- Closes the open top of a toy crane's lower boom section, carries the mast's pivot, and locks the folding upper section straight.
- Datum: boom foot pivot; x along the boom, z toward its upper face.
- The channel's chords are centred at z 2. Clear width between them is 17 mm at x 16, growing to 21 mm from x 90. End posts start at x 123.8.
- Screws 2 x 6 come from below at x 28 and 116, through bosses that end at z -3.8 and -11.9.
- Mast: legs' inner faces at y ±8, on a 2 mm pin at x 28, z 6.8. It should turn stiffly.
- The upper section hinges at x 126, z -13.5. Its barb has an upright face at x 135, 5.6 mm wide, with its top at z 2.4. The hook load pulls there with 4 N.
- A child releases it with a fingernail, thousands of times.
- 50,000 a year.

The panel is an ABS lattice with 1.8 mm rails and 1.5 mm diagonals, parted through the bars. Flat plates, 1.6 mm thick, carry the concentrated loads. Two tapered posts reach down to the bosses and take the screws. The front plate ends against the end posts, which take the catch's pull.

The lock is a tongue moulded in one with the panel, 12 mm wide and 1.4 mm thick, rooted at x 119. A window in it drops over the barb, and its underside lies at z 1.3, so 1.1 mm engages. The tip turns up at x 140 for a fingernail. Clearing the barb takes roughly 3 to 4 N there and bends the root to about 18 MPa, well below ABS's yield. Slots beside the tongue let it flex.

Two lugs, about 3 mm thick, stand 0.25 mm inside the mast's legs. Their 2 mm holes grip the pin, so the mast turns stiffly, though moulding scatter will vary the feel.

The model, in CadQuery:

```python
"""Lower panel."""

from math import radians, tan
import cadquery as cq

DRAFT = 1
PIN = 2
SCREW_L = 6
SEAT = 1.3
ABS_PILOT = 1.6
STATIONS = [(0, 9, -1.8), (90, 11.5, -13.5), (160, 11.5, -13.5), (237, 4.5, -6.5)]  # x, half width, lower chord
TOP = 2
JOINT = 126
INNER = 0.9
LOWER_CUPS = [28, 116]
CATCH_ROOT = 119
CATCH_X = 135
CATCH_HALF = 6
CATCH_T = 1.4
BARB_HALF = 2.8
KEY = 2.3
MAST_PIVOT = (28, 6.8)
MAST_IN = 8


def rod(a, b, d):
    way = b - a
    return cq.Workplane(cq.Plane(origin=a, normal=way)).circle(d / 2).extrude(way.Length)


def post(x, y, z0, z1, d, angle=DRAFT):
    """A drafted boss or core pin, d across at z0."""
    h = abs(z1 - z0)
    return cq.Solid.makeCone(
        d / 2, d / 2 - h * tan(radians(angle)), h, cq.Vector(x, y, z0), cq.Vector(0, 0, 1 if z1 > z0 else -1)
    )


def pilot(x, y, z, way, d=ABS_PILOT):
    """The cored hole of a tapping screw that passes through a seat first."""
    return post(x, y, z, z + way * (SCREW_L - SEAT + 0.7), d + 0.1)


def block(x0, x1, y0, y1, z0, z1):
    return cq.Workplane("XY").box(x1 - x0, y1 - y0, z1 - z0, centered=False).translate((x0, y0, z0))


def lug(x, z, base, foot, y1, d=5):
    """An eye at (x, z) that stands on the level base, from the centre plane to y1."""
    stand = (
        cq.Workplane("XZ")
        .polyline([(x - foot, base), (x + foot, base), (x + 0.46 * d, z + 0.19 * d), (x - 0.46 * d, z + 0.19 * d)])
        .close()
        .extrude(-y1)
    )
    return stand.union(cq.Workplane("XZ").center(x, z).circle(d / 2).extrude(-y1))


def station(x, column):
    a, b = next((a, b) for a, b in zip(STATIONS, STATIONS[1:]) if x <= b[0] or b is STATIONS[-1])
    return a[column] + (b[column] - a[column]) * (x - a[0]) / (b[0] - a[0])


def belly(x):
    return station(x, 2)


def kinks(x0, x1):
    return [x0, *(s[0] for s in STATIONS if x0 < s[0] < x1), x1]


def boom_plan(x0, x1, inset):
    edge = [(x, station(x, 1) - inset) for x in kinks(x0, x1)]
    return edge + [(x, -y) for x, y in edge[::-1]]


def cup_seat(x):
    return belly(x) + 0.3


PANEL_TOP = TOP + 0.8


def panel(x0, x1, nodes, plates, screws):
    """The flat lattice that closes a section's upper face, with a post for each screw."""
    inset = INNER + 1.1

    def rail(x, side):
        return cq.Vector(x, side * (station(x, 1) - inset), TOP)

    lattice = cq.Workplane("XY")
    for side in (-1, 1):
        points = [rail(x, side) for x in kinks(x0, x1)]
        for a, b in zip(points, points[1:]):
            section = cq.Face.makeFromWires(cq.Wire.makeCircle(0.9, a, cq.Vector(1, 0, 0)))
            lattice = lattice.union(cq.Solid.extrudeLinear(section, b - a))
    for k, (a, b) in enumerate(zip(nodes, nodes[1:])):
        side = 1 if k % 2 else -1
        lattice = lattice.union(rod(rail(a, side), rail(b, -side), 1.5))
    for a, b in plates:
        plate = (
            cq.Workplane("XY", origin=(0, 0, 2 * TOP - PANEL_TOP))
            .polyline(boom_plan(a, b, inset))
            .close()
            .extrude(2 * (PANEL_TOP - TOP))
        )
        lattice = lattice.union(plate)
    for x in screws:
        lattice = lattice.union(post(x, 0, TOP, cup_seat(x) + SEAT, 4.4))
        lattice = lattice.cut(pilot(x, 0, cup_seat(x) + SEAT, 1))
    return lattice


CATCH_LIP = [(CATCH_X + 2, TOP), (CATCH_X + 5, TOP + 2.6)]  # turned up for a fingernail

(x0, z0), (x1, z1), t = *CATCH_LIP, CATCH_T / 2

lattice = panel(16, JOINT - KEY, (35, 48, 61, 74, 87, 99, 111), [(16, 33), (86, 94), (110, JOINT - KEY)], LOWER_CUPS)

# the mast's lugs, drafted on their inner faces
inner = MAST_IN - 3.3
keep = (
    cq.Workplane("YZ")
    .polyline([(inner, TOP), (20, TOP), (20, 20), (inner + (20 - TOP) * tan(radians(DRAFT)), 20)])
    .close()
    .extrude(50)
)
eye = lug(*MAST_PIVOT, TOP, 4.2, MAST_IN - 0.25, 5).intersect(keep)
lattice = lattice.union(eye).union(eye.mirror("XZ"))
lattice = lattice.cut(cq.Workplane("XZ").center(*MAST_PIVOT).circle(PIN / 2).extrude(MAST_IN, both=True))

lattice = lattice.cut(block(CATCH_ROOT, JOINT, -CATCH_HALF - 1.2, CATCH_HALF + 1.2, 0, 2 * TOP))
catch = (
    cq.Workplane("XZ")
    .polyline(
        [
            (CATCH_ROOT, z0 - t),
            (x0 + 0.4, z0 - t),
            (x1, z1 - t),
            (x1, z1 + t),
            (x1 - 0.4, z1 + t),
            (x0 - 0.4, z0 + t),
            (CATCH_ROOT, z0 + t),
        ]
    )
    .close()
    .extrude(CATCH_HALF, both=True)
)
lattice = lattice.union(catch)
lattice = lattice.cut(block(CATCH_X - 5, CATCH_X, -BARB_HALF - 0.3, BARB_HALF + 0.3, 0, 2 * TOP))  # the tongue's window

result = lattice
```
